At the top of a robot's lift, a ball screw needs its upper end steadied. Design the part that does it. Origin: screw axis, pillar top.

The pillar's top face runs from x -35 to -24 and is 44 mm wide. It has M5 threads at x -29.5, y ±15, and a Ø6 dowel between them that stands 6 mm proud. The screw ends 10 mm above the pillar's top and carries a ball bearing, 28 mm outside and 8 mm wide, which starts at height 0. The screw is fixed at its lower end and grows with heat, so this bearing must be free to slide.

A tall plastic cover stands around it, with inner walls 55 mm either side of the middle at x -14.5. The part should keep the cover centred through two stick-on rubber pads, Ø10 x 3.

In a fault the nut pushes up against the part, through a rubber ring Ø38 round the bearing, with 1,950 N. 400 a year.

The bearing must slide, so its Ø28 seat is 9 mm deep for a bearing 8 mm wide. Above the seat the bore narrows to Ø23.

The plate is 12 mm of 6061, milled in two set-ups. Seat and dowel hole are cut together, because their distance decides whether the screw runs straight.

It is 104 mm wide at x -14.5, so with a 3 mm pad on each side it just fills the 110 mm between the cover's walls. In front it narrows to the metal round the bearing.

The fault load tries to tip the plate off the pillar. At the line of the screws, where the holes leave 54 mm of width, the bending stress is 1,950 x 29.5 / (54 x 12² / 6) = 44 MPa. The two M5 screws work harder: 1,950 x 35 / 5.5 / 2 = 6.2 kN each, which a grade 12.9 screw bears with about half its strength left.

The model, in OpenSCAD:

```openscad
// Tower head.

$fn = 96;
eps = 0.01;

CLEAR_5 = 5.5;
LEAD = 0.5;  // lead-in chamfer of seats and spigots
DOWEL_SLIP = 6.03;

// 6001 bearing
outside = 28;
width = 8;

PILLAR_X = -24;
PILLAR_TOP = [11, 44];
HEAD_H = 12;
HEAD_W = 104;
HEAD_PIN_X = PILLAR_X - PILLAR_TOP[0] / 2;
HEAD_OUTLINE = mirrored([
    [19, 13, 12],
    [-6, HEAD_W / 2, 4],
    [-23, HEAD_W / 2, 4],
    [-35, 22, 3]
]);
HEAD_SCREWS = [for (side = [-1, 1]) [HEAD_PIN_X, side * 15]];
HEAD_DOWEL = [HEAD_PIN_X, 0];

// A closed outline from its +y half, given counter-clockwise.
function mirrored(half) = concat(
    half,
    [for (i = [len(half) - 1 : -1 : 0]) [half[i][0], -half[i][1], half[i][2]]]
);

function xy(p) = [p[0], p[1]];
function unit(v) = v / norm(v);

// The arc that rounds corner b, between a and c, of a convex outline.
function blend(a, b, c, r, steps = 24) =
    let (
        u = unit(b - a),
        v = unit(c - b),
        n = [u[1], -u[0]],
        m = [v[1], -v[0]],
        centre = b - r * (n + m) / (1 + n * m),
        start = atan2(n[1], n[0]),
        turn = atan2(u[0] * v[1] - u[1] * v[0], u * v)
    )
    [for (i = [0 : steps])
        let (angle = start + turn * i / steps)
        centre + r * [cos(angle), sin(angle)]];

// A face through corners [x, y, radius].
module outline(points) {
    n = len(points);
    polygon([
        for (k = [0 : n - 1])
            each blend(xy(points[(k + n - 1) % n]), xy(points[k]),
                       xy(points[(k + 1) % n]), points[k][2])
    ]);
}

module holes(points, diameter, z0, z1) {
    for (at = points)
        translate([at[0], at[1], z0 - eps])
            cylinder(d = diameter, h = z1 - z0 + 2 * eps);
}

// Fitting bore with a lead-in at the mouth, open at z = 0.
module seat(diameter, depth, lead = LEAD) {
    translate([0, 0, -eps])
        cylinder(d = diameter, h = depth + eps);
    translate([0, 0, -eps])
        cylinder(r1 = diameter / 2 + lead + eps, r2 = diameter / 2, h = lead + eps);
}

difference() {
    linear_extrude(HEAD_H) outline(HEAD_OUTLINE);
    seat(outside, width + 1);
    holes([[0, 0]], outside - 5, 0, HEAD_H);
    holes([HEAD_DOWEL], DOWEL_SLIP, 0, HEAD_H);
    holes(HEAD_SCREWS, CLEAR_5, 0, HEAD_H);
}
```
